A lift trolley tows the moving end of a small energy chain up and down inside a mast, and this arm holds that end. The chain's bracket has a foot of 20 x 40 mm, upright, with two M5 threads 20 mm apart, one above the other; its centre must sit 52 mm in front of the trolley's 12 mm steel plate, with the foot's face square to that plate. Chain and cable load it with less than 20 N in any direction, and a guide roller begins 55 mm above the bracket's centre. We need 150 a year.

With 20 N at 52 mm the arm is hardly loaded, so it should be the simplest thing that reaches: a flat tab of 4 mm S235, laser-cut and welded by its end to the trolley plate, then powder coated with it.

The tab is 62 mm long, which puts its free end flush with the bracket's foot, and 40 mm high, the same as the foot. It therefore stays 35 mm below the guide roller.

Sideways is the weak direction. There the root sees 20 x 52 / (40 x 4² / 6) = 10 MPa, which is little for a weld. Two 5.5 mm holes let the screws pass from the back into the bracket's own threads, so the tab needs no tapping.

The part in FreeCAD (millimetres):

```python
"""Energy chain arm. Takes the moving end of the energy chain.

Drawn lying flat: y is up in the mast, and x points to the trolley plate, whose front face is at x = 52.
The bracket's centre is at x = 0, y = 665, and its foot lies on the face z = 0.
"""

import FreeCAD as App
import Part
from FreeCAD import Vector

TROLLEY_X = 52
CARRIER_XS = (-110, 0)
CARRIER_ZS = (1580, 665)
CARRIER_END = (20, 40, 37)
CARRIER_SCREW = 10
CARRIER_ARM_T = 4
SIDES = (-1, 1)  # lower, upper screw
CLEAR = {3: 3.4, 4: 4.5, 5: 5.5, 6: 6.6, 8: 9, 10: 11, 12: 13}


x, z = CARRIER_XS[1], CARRIER_ZS[1]
x0 = x - CARRIER_END[0] / 2
y0 = z - CARRIER_END[1] / 2
arm = Part.makeBox(TROLLEY_X - x0, CARRIER_END[1], CARRIER_ARM_T, Vector(x0, y0, 0))
holes = [Part.makeCylinder(CLEAR[5] / 2, CARRIER_ARM_T + 2, Vector(x, z + s * CARRIER_SCREW, -1)) for s in SIDES]

result = arm.cut(holes)
Part.show(result)
```
